This part holds the pan motor of the boat's camera and joins a fixed base below to a clear dome above. It must keep out rain and spray.

Below: a base with a face 120 across and a round spigot, 107.4 across and 18 high. The spigot carries a 4 mm O-ring in a groove of 101.6 root diameter, its middle 12.5 above the face, and three radial M3 threads 4.5 above the face, at 60°, 180° and 300°. The dome starts 88 above that face. It is bored 87 for 9 deep and needs a 4 mm O-ring. Its flange, 108 across, has three M3 holes on a 50 radius at the same angles.

The stepper is NEMA 17, 34 long, shaft up: pilot 22, four M3 on 31. It turns a table, its underside 12 above the housing, with a lug 2.4 thick at radius 28 to 34.5, from 3 to 14 above the housing. When the camera looks straight ahead, at 0°, the lug points to starboard, at 270°. Pan must stop at 175° each way. Two a year.

Two seal seats, a motor mount and a stop in one piece would need a costly mould. At two a year I print it in PA12 powder and paint it inside and out, which closes the pores and smooths the seats.

It is a cup 116 across and 88 high, with 4 mm walls and a 5 mm top. The 108 bore squeezes the base's ring by 20%: (108 − 101.6) / 2 = 3.2 for a 4 mm cord. A 1.5 chamfer leads it on. Three 3.4 side holes meet the base's threads below that ring. The ring slides over all three as the cup goes on, and sharp inner edges could cut it and let water in, so those edges have a radius of 0.5.

On top a collar, 86.4 across and 7.5 high, centres the dome. Its groove has a root of 80.6, which gives the same squeeze. The dome's screws go into blind holes for melted-in inserts, in bosses 10 deep outside the seal, so none of these leads inside.

The stepper hangs under the top. A rib 2.4 thick and 9 high catches the table's lug and clears the table above it.

CAD program (CadQuery, mm):

```python
"""Camera housing. x runs ahead, and z up from the base's underside: the base's face, on which the housing stands, is at z = 14."""

import math
import cadquery as cq

CLEAR = {2: 2.4, 3: 3.4, 4: 4.5, 5: 5.5, 6: 6.6, 8: 9}  # clearance holes
LEAD_IN = 0.5  # chamfer at the mouth of a seat
BASE_H = 14
HOUSING_D, HOUSING_H, HOUSING_WALL, HOUSING_TOP, HOUSING_R, HOUSING_LEAD_IN = 116, 88, 4, 5, 6, 1.5
RING_GROOVE = (3.2, 5.2)
SIDE_HOLE_R = 0.5  # on the inner edges of the side holes, over which the base's O-ring slides
DOME_RING_Z = 3.4
DOME_SEAT, DOME_PILOT = (87, 9), (75, 7.5)  # the bored mouth; the pilot's bore and height
DOME_SCREW_R = 50
DOME_BOSS = (10, 10)
PAN_STOP_R = 28
PAN_STOP_T = 2.4
HOUSING_Z = BASE_H + HOUSING_H
STEPPER_HOLES = 31
STEPPER_PILOT = 22
PRINT_PLAY, RUN_PLAY = 0.3, 0.6  # of plastic seats, and of plastic pieces that slide or turn


def polar(r, angle):
    return r * math.cos(math.radians(angle)), r * math.sin(math.radians(angle))


INSERT_L = {3: 6, 6: 12.7}
BASE_SCREW_ANGLES = (60, 180, 300)
BASE_SCREW_Z = BASE_H + 4.5
DOME_SCREWS = [polar(DOME_SCREW_R, a) for a in BASE_SCREW_ANGLES]


def make_camera_housing():
    base = cq.Workplane("XY", origin=(0, 0, BASE_H))
    top = cq.Workplane("XY", origin=(0, 0, HOUSING_Z))

    housing = base.circle(HOUSING_D / 2).extrude(HOUSING_H).edges(">Z").fillet(HOUSING_R)
    housing = housing.cut(base.circle(HOUSING_D / 2 - HOUSING_WALL).extrude(HOUSING_H - HOUSING_TOP))
    housing = housing.faces("<Z").edges(cq.selectors.RadiusNthSelector(0)).chamfer(HOUSING_LEAD_IN)

    # blind seats for the inserts of the dome's screws
    bosses = (
        cq.Workplane("XY", origin=(0, 0, HOUSING_Z - HOUSING_TOP))
        .pushPoints(DOME_SCREWS)
        .circle(DOME_BOSS[0] / 2)
        .extrude(-(DOME_BOSS[1] - HOUSING_TOP))
    )
    housing = housing.union(bosses)
    housing = housing.cut(top.pushPoints(DOME_SCREWS).circle(2).extrude(-(INSERT_L[3] + 1)))

    # pilot for the dome, with its O-ring groove
    bore = DOME_PILOT[0] / 2
    outside = (DOME_SEAT[0] - RUN_PLAY) / 2
    groove = DOME_SEAT[0] / 2 - RING_GROOVE[0]
    groove_start, groove_end = (HOUSING_Z + DOME_RING_Z + side * RING_GROOVE[1] / 2 for side in (-1, 1))
    pilot_top = HOUSING_Z + DOME_PILOT[1]
    pilot = (
        cq.Workplane("XZ")
        .polyline([
            (bore, HOUSING_Z),
            (outside, HOUSING_Z),
            (outside, groove_start),
            (groove, groove_start),
            (groove, groove_end),
            (outside, groove_end),
            (outside, pilot_top - LEAD_IN),
            (outside - LEAD_IN, pilot_top),
            (bore, pilot_top),
        ])
        .close()
        .revolve(360, (0, 0, 0), (0, 1, 0))
    )
    housing = housing.union(pilot)

    # the stepper finds its zero against this stop, which also keeps the cables from winding up
    stop = cq.Workplane("XY", origin=(0, PAN_STOP_R, HOUSING_Z)).box(
        PAN_STOP_T, DOME_PILOT[0] / 2 + 1 - PAN_STOP_R, 9, centered=(True, False, False)
    )
    housing = housing.union(stop)

    housing = housing.cut(top.circle((STEPPER_PILOT + PRINT_PLAY) / 2).extrude(-HOUSING_TOP))
    housing = housing.cut(top.rarray(STEPPER_HOLES, STEPPER_HOLES, 2, 2).circle(CLEAR[3] / 2).extrude(-HOUSING_TOP))

    for a in BASE_SCREW_ANGLES:
        side = cq.Plane(
            origin=(*polar(HOUSING_D / 2 + 1, a), BASE_SCREW_Z), xDir=(0, 0, 1), normal=(*polar(-1, a), 0)
        )
        housing = housing.cut(cq.Workplane(side).circle(CLEAR[3] / 2).extrude(HOUSING_WALL + 2))

    def is_inner(edge):
        c = edge.Center()
        return abs(c.z - BASE_SCREW_Z) < 2 and math.hypot(c.x, c.y) < HOUSING_D / 2 - HOUSING_WALL + 1

    return housing.edges().filter(is_inner).fillet(SIDE_HOLE_R)


result = make_camera_housing()
```
